- Holds two lead sockets on a motor housing while plugs are pushed in and pulled out by hand.
- Datum: the housing's flat top; x from the centre line, z rearward from its front edge.
- Both sockets come up from below through windows larger than themselves, leads attached.
- Winding socket: centre (−8, 12), body 12 x 8.4 mm, waist 10.6 x 7 mm; window x −14.7 to −1.3, z 4.7 to 16.9.
- Resolver socket: centre (12, 27.5), body 8.4 x 5.8 mm, waist 7 x 4.4 mm; window x 6.8 to 17.2, z 23.5 to 31.1.
- Each waist is 1.62 mm high and starts at the flat top.
- M3 threads at (2.5, 10) and (2.5, 26).
- An earth terminal, 8 mm across, sits at (11.2, 9).
- 3,000 a year, with no money for a die.

Above and below its waist each socket is 0.7 mm wider on every side, so a closed hole that fits the waist cannot be threaded over it. The plate has two notches open to the rear instead, and slides onto both waists in one move. It then carries pushing and pulling alike. The windows' rear walls, 0.7 mm behind the sockets, keep them in the open notches.

The waist's height sets the thickness: 1.52 mm of S355 leaves 0.1 mm to slide. The notches are 10.8 and 7.2 mm wide, 0.1 mm clear on each side, and 4.6 mm deep.

Prongs 2.8 mm wide flank the notches on their outer sides and reach past the windows' edges, so they rest on the housing. A spine between the sockets takes both M3 screws in 3.4 mm holes. Its edge at x = 6.5 passes the earth terminal with 0.7 mm to spare.

The outline is flat, 34.6 x 24.2 mm, laser-cut and zinc plated.

The part in build123d (millimetres):

```python
"""Socket plate. It lies on the housing's flat top with its y toward the front, so that y is the brief's -z, and slides back onto both sockets."""

from build123d import *

SMALL_HOLE_D = 3.4
POWER_LINK = {"at": (-8, 12), "window": (13.4, 12.2), "socket": (12, 8.4, 8, 7), "plug": (9.6, 6.2, 12.5, 4.5), "pitch": 3}
RESOLVER_LINK = {"at": (12, 27.5), "window": (10.4, 7.6), "socket": (8.4, 5.8, 4, 6), "plug": (6.4, 4, 6.5, 3.5), "pitch": 2}
LINK_GROOVE = 0.7
LINK_PLAY = 0.1
PLATE_T, PLATE_R, PLATE_PRONG, PLATE_GRIP, PLATE_SCREW_X, PLATE_SPINE_X = 1.52, 0.3, 2.8, 5.2, 2.5, 6.5
PLATE_SCREWS = [(PLATE_SCREW_X, 10), (PLATE_SCREW_X, 26)]


def outline(corners, plane=Plane.XY):
    """A polygon; a third number at a corner is its radius."""
    with BuildSketch() as flat:
        Polygon(*[c[:2] for c in corners], align=None)
        for x, y, radius in (c for c in corners if len(c) > 2):
            fillet(flat.vertices().sort_by_distance((x, y, 0))[0], radius)
    face = flat.face()
    return plane * (face if face.normal_at().Z > 0 else -face)


def notch(link):
    """Left, right, front and rear of a socket's notch in the plate, as the brief's x and z."""
    (x, z), (across, along, _, _) = link["at"], link["socket"]
    half = across / 2 - LINK_GROOVE + LINK_PLAY
    return x - half, x + half, z - along / 2 + LINK_GROOVE - LINK_PLAY, z - along / 2 + PLATE_GRIP


(left, right, front, rear), (left2, right2, front2, rear2) = notch(POWER_LINK), notch(RESOLVER_LINK)
corners = [(left - PLATE_PRONG, front - PLATE_PRONG), (PLATE_SPINE_X, front - PLATE_PRONG), (PLATE_SPINE_X, front2 - PLATE_PRONG), (right2 + PLATE_PRONG, front2 - PLATE_PRONG),
           (right2 + PLATE_PRONG, rear2), (right2, rear2), (right2, front2), (left2, front2), (left2, rear2), (right + LINK_GROOVE, rear2), (right + LINK_GROOVE, rear),
           (right, rear), (right, front), (left, front), (left, rear), (left - PLATE_PRONG, rear)]
with BuildPart() as plate:
    extrude(outline([(x, -z, PLATE_R) for x, z in corners]), PLATE_T)
    with Locations(*[(x, -z) for x, z in PLATE_SCREWS]):
        Hole(SMALL_HOLE_D / 2)

result = plate.part
```
